Each track of a pool cleaner is driven by a gear motor through this pinion, which runs open in sandy water. Distances are outward from the cleaner's centre plane.

- The motor shaft is 8 mm, with two flats 5 mm apart from 134 to 146.8 mm. Inward of 134 mm, ramps lead from the flats up to the full round at 131.75 mm. It gives 0.9 N m at 150 rpm, and 1.5 times that briefly. A seal housing ends at 133.1 mm.
- A bush of 12.25 mm bore lies between 147.5 and 157.5 mm, where its flange ends.
- The mating ring gear in the wheel has 50 stub teeth of module 1.5 at 20 degrees, with an addendum of 0.8 modules, from 162 to 170 mm, on a centre distance of 24.75 mm. The wheel's web closes it at 170 mm.
- Backlash of 0.3 mm in all lets sand through.
- The wheel comes off outward; the pinion should then slide off freely.
- 400,000 a year.

The centre distance fixes 17 teeth. At 0.9 N m the tooth force is 0.9 / 0.01275 = 71 N. On the 7 mm where both gears meet, with a form factor of 0.3, the tooth roots see about 22 MPa, and 34 at the peak.

Glass-filled PBT carries that and hardly takes up water. Nylon would swell and use up the bush's 0.25 mm of play.

The 12 mm journal runs in the bush, so the motor's shaft need not carry the tooth load alone. Inside it, a flatted bore slips on the shaft. Its straight end bears on about 7 mm of the flats with some 20 MPa.

No screw holds it. Inward, the bore meets the shaft's ramps after 0.14 mm, before the shoulder at 157.8 mm has closed its 0.3 mm to the bush; shaft and pinion turn together, so nothing rubs there. Outward, a nub at 169.7 mm faces the wheel's web. A ring-shaped recess inside the toothed rim keeps the walls round it at 2.1 to 2.5 mm. The shoulder stays 4.7 mm thick, and may sink or hold voids. Teeth, journal and bore are injection moulded in one mould half, so they run true.

CAD program (CadQuery, mm):

```python
"""Drive pinion."""

import math
import cadquery as cq

DRAFT = math.tan(math.radians(0.7))
RELIEF = 0.02
FIT_L = 7.5
WHEEL_WEB = (170, 173)
MODULE, BACKLASH, GEAR_X = 1.5, 0.3, (161, 169)  # wet gears, loose enough to pass sand
PINION = 17
STUB = 0.8
AXLE_D = 12
BUSH_FLANGE = 1.5
BUSH_X = 156
GAP = 0.3  # from the shoulder to the bush, and from the nub to the wheel's web
MOTOR_X = 120
SHAFT_D = 8
DRIVE_FLATS = 5
SEAL_W = 5
SEAL_LEAD = 0.6
MOTOR_PILOT = (16, 2.5)
DRIVE_SHAFT_L = 26.8
DRIVE_SEALS = (MOTOR_X + MOTOR_PILOT[1], MOTOR_X + MOTOR_PILOT[1] + SEAL_W)  # the outer one keeps the sand from the inner one, which runs in grease
SEAL_NOSE_X = DRIVE_SEALS[1] + SEAL_W + SEAL_LEAD
FLATS_X = SEAL_NOSE_X + 0.5


def turned(points):
    """A solid of revolution about the z axis, from its profile (radius, z)."""
    return cq.Workplane("XZ").polyline(points).close().revolve(360, (0, 0, 0), (0, 1, 0))


def polar(r, degrees):
    return r * math.cos(math.radians(degrees)), r * math.sin(math.radians(degrees))


def gear(teeth, tip, root, thinner):
    """Involute teeth at 20 degrees, one of them on the x axis; tip and root in modules from the pitch circle."""
    pitch = MODULE * teeth / 2
    base, tip, root = pitch * math.cos(math.radians(20)), pitch + tip * MODULE, pitch - root * MODULE
    involute = lambda r: math.sqrt((r / base) ** 2 - 1) - math.acos(base / r)
    half = lambda r: math.degrees((math.pi * MODULE / 2 - thinner) / (2 * pitch) + involute(pitch) - involute(max(r, base)))
    middle = (base + tip) / 2
    outline = cq.Workplane("XY", origin=(0, 0, GEAR_X[0])).moveTo(*polar(root, -half(root)))
    for k in range(teeth):
        turn = k * 360 / teeth
        if k:
            outline = outline.lineTo(*polar(root, turn - half(root)))
        outline = (
            outline.lineTo(*polar(base, turn - half(base)))
            .threePointArc(polar(middle, turn - half(middle)), polar(tip, turn - half(tip)))
            .lineTo(*polar(tip, turn + half(tip)))
            .threePointArc(polar(middle, turn + half(middle)), polar(base, turn + half(base)))
            .lineTo(*polar(root, turn + half(root)))
        )
    return outline.close().extrude(GEAR_X[1] - GEAR_X[0])


def pinion(tail, addendum):
    """Teeth, shoulder and journal from z = tail; the journal is straight in its bush, and the nub bears on the wheel's web."""
    shoulder = BUSH_X + BUSH_FLANGE + GAP
    land = shoulder - FIT_L
    nub = WHEEL_WEB[0] - GAP
    shaft = turned([
        (0, tail),
        (AXLE_D / 2 - DRAFT * (land - tail), tail),
        (AXLE_D / 2, land),
        (AXLE_D / 2, shoulder),
        (15 / 2, shoulder),
        (15 / 2 + RELIEF * (GEAR_X[0] - shoulder), GEAR_X[0]),
        (9 / 2, GEAR_X[0]),
        (9 / 2, nub),
        (0, nub),
    ]).faces("<Z").edges().chamfer(0.4)
    floor = GEAR_X[0] + 2.5
    widening = DRAFT * (GEAR_X[1] - floor)
    groove = turned([
        (10.4 / 2, floor),
        (17.4 / 2, floor),
        (17.4 / 2 + widening, GEAR_X[1]),
        (10.4 / 2 - widening, GEAR_X[1]),
    ])
    return gear(PINION, addendum, 1.25, BACKLASH / 2).cut(groove).union(shaft)


def flatted_bore(mouth, floor, flats):
    """A slip fit on both flats, with draft toward its mouth and a lead-in."""
    def section(z, play):
        r, x = (SHAFT_D + play) / 2, (flats + play) / 2
        y = math.sqrt(r**2 - x**2)
        return (
            cq.Workplane("XY", origin=(0, 0, z))
            .moveTo(x, y)
            .threePointArc((0, r), (-x, y))
            .lineTo(-x, -y)
            .threePointArc((0, -r), (x, -y))
            .close()
            .val()
        )

    lead, land = mouth + 0.4, floor - FIT_L
    sections = [section(mouth, 0.9), section(lead, 0.05 + 2 * DRAFT * (land - lead)), section(land, 0.05), section(floor, 0.05)]
    return cq.Workplane(obj=cq.Solid.makeLoft(sections, True))


tail, end = FLATS_X, MOTOR_X + DRIVE_SHAFT_L + 0.2
through = turned([
    (0, end),
    (5.4 / 2, end),
    (5.4 / 2 + DRAFT * (WHEEL_WEB[0] - end), WHEEL_WEB[0]),
    (0, WHEEL_WEB[0]),
])

result = pinion(tail, STUB).cut(flatted_bore(tail, end, DRIVE_FLATS)).cut(through)
```
